- Fixed core of a drone's outrunner motor: holds stator and shaft bearings under a mounting floor.
- Datum: rotor axis; z up, x outward along the drone's arm.
- Floor: 2.5 mm thick, underside at z −18, with a 30 mm hole and four 4.5 mm holes on a 38 mm circle, at 45° to x. Cooling air comes down through it, more than 26 mm from the axis.
- Two 6901 bearings (12 x 24 x 6 mm): the lower one's bottom at z −43, the upper one's top at z −15.5, as the shaft sets them.
- Stator: 57 mm bore, stack from z −23.5 down to −43.5, with a keyway 1.2 mm deep for a 2 mm dowel. The keyway must stand 5° from x, anticlockwise seen from above, so that the stator's leads come out under their window in the floor.
- The motor's shell turns below z −48.
- Loads: 137 N upward through the lower bearing, 6 N m peak on the stator.
- Bearing seats reach 75 °C, at times more. 600 a year.

Bearings and stator must share one axis, so one turned piece carries both. A 28 mm hub holds the bearings with their centres 21.5 mm apart. The bore narrows to 22 mm between them, and this shoulder takes the thrust.

Aluminium grows more than steel. Over 55 K a 24 mm seat gains 11.5e-6 x 24 x 55 = 0.015 mm on the bearing. The seats are 0.017 mm under 24 mm at mid-tolerance, so they just hold a full-size bearing at 75 °C; retaining compound covers looser pairs and hotter spells.

The stator sits on a 14 mm high rim under a locating shoulder. Bonded there, 6 N m is 210 N on about 2,500 mm², under 0.1 MPa. The rim is only 1.5 mm thick, and the space between it and the hub is hollowed out. A dowel in the rim enters the keyway.

Four windows pass air, and open sideways under the floor. The screws' threads lie between them. 6061 is light and carries heat from the stator to the floor.

The model, in CadQuery:

```python
"""Stator carrier. Holds both bearings, and the stator on its rim."""

from math import cos, radians, sin
import cadquery as cq

POD_BOTTOM = -18
STATOR_PIN, STATOR_PIN_L, STATOR_PIN_OUT, STATOR_PIN_ANGLE = 2, 6, 1, 5  # a dowel in the stator's keyway, which clocks its leads under their window
CARRIER_PILOT, CARRIER_D, CARRIER_PCD, CARRIER_TOP, CARRIER_HUB = 30, 46, 38, -15.5, 28
WINDOW_R, WINDOW_W, WINDOW_ARC = 20, 9, 20  # the carrier's air windows, which open sideways under the pod's floor
STATOR_BORE = 57
STATOR_TOP = -23.5
STATOR_H = 20
BEARING_D = 24
BEARING_W = 6
BEARING_LOW, CARRIER_WAY = -43, 22
SEAT_TIGHT = 0.017


def half_section(outside, inside):
    """What is revolved for a turned piece, from lists of (diameter, place along the axis)."""
    points = [(d / 2, s) for d, s in outside + inside[::-1]]
    return cq.Workplane("XZ").polyline(points).close()


def polar(radius, angle):
    return radius * cos(radians(angle)), radius * sin(radians(angle))


CARRIER_SCREWS = [polar(CARRIER_PCD / 2, 45 + 90 * k) for k in range(4)]
RIM_LOW, WEB_LOW = STATOR_TOP - 0.7 * STATOR_H, STATOR_TOP - 1
CARRIER = [(CARRIER_HUB - 1, BEARING_LOW), (CARRIER_HUB, BEARING_LOW + 0.5), (CARRIER_HUB, RIM_LOW), (STATOR_BORE - 1.05, RIM_LOW), (STATOR_BORE - 0.05, RIM_LOW + 0.5),
           (STATOR_BORE - 0.05, STATOR_TOP), (STATOR_BORE + 2.5, STATOR_TOP), (STATOR_BORE + 2.5, STATOR_TOP + 1.5), (CARRIER_D, STATOR_TOP + 1.5), (CARRIER_D, POD_BOTTOM),
           (CARRIER_PILOT - 0.05, POD_BOTTOM), (CARRIER_PILOT - 0.05, CARRIER_TOP - 0.5), (CARRIER_PILOT - 1.05, CARRIER_TOP)]
SEAT_D = BEARING_D - SEAT_TIGHT
CARRIER_BORE = [(SEAT_D + 0.6, BEARING_LOW), (SEAT_D, BEARING_LOW + 0.3), (SEAT_D, BEARING_LOW + BEARING_W), (CARRIER_WAY, BEARING_LOW + BEARING_W),
                (CARRIER_WAY, CARRIER_TOP - BEARING_W), (SEAT_D, CARRIER_TOP - BEARING_W), (SEAT_D, CARRIER_TOP - 0.3), (SEAT_D + 0.6, CARRIER_TOP)]

carrier = half_section(CARRIER, CARRIER_BORE).revolve(360, (0, 0, 0), (0, 1, 0))

pocket = (
    cq.Workplane("XY", origin=(0, 0, RIM_LOW))
    .circle(STATOR_BORE / 2 - 1.5)
    .circle(CARRIER_HUB / 2)
    .extrude(WEB_LOW - RIM_LOW)
)
screws = cq.Workplane("XY", origin=(0, 0, POD_BOTTOM)).pushPoints(CARRIER_SCREWS).circle(4 / 2).extrude(-12)
carrier = carrier.cut(pocket).cut(screws)

r_in, r_out = WINDOW_R - WINDOW_W / 2, WINDOW_R + WINDOW_W / 2
window = (
    cq.Workplane("XY", origin=(0, 0, WEB_LOW))
    .moveTo(*polar(r_out, -WINDOW_ARC / 2))
    .threePointArc((r_out, 0), polar(r_out, WINDOW_ARC / 2))
    .tangentArcPoint(polar(r_in, WINDOW_ARC / 2), relative=False)
    .threePointArc((r_in, 0), polar(r_in, -WINDOW_ARC / 2))
    .tangentArcPoint(polar(r_out, -WINDOW_ARC / 2), relative=False)
    .close()
    .extrude(POD_BOTTOM - WEB_LOW)
)
for k in range(4):
    carrier = carrier.cut(window.rotate((0, 0, 0), (0, 0, 1), 90 * k))

stator_key = (
    cq.Workplane("YZ", origin=(STATOR_BORE / 2 + STATOR_PIN_OUT, 0, STATOR_TOP - 4))
    .circle((STATOR_PIN - 0.02) / 2)
    .extrude(-STATOR_PIN_L)
    .rotate((0, 0, 0), (0, 0, 1), STATOR_PIN_ANGLE)
)
carrier = carrier.cut(stator_key)

result = carrier
```
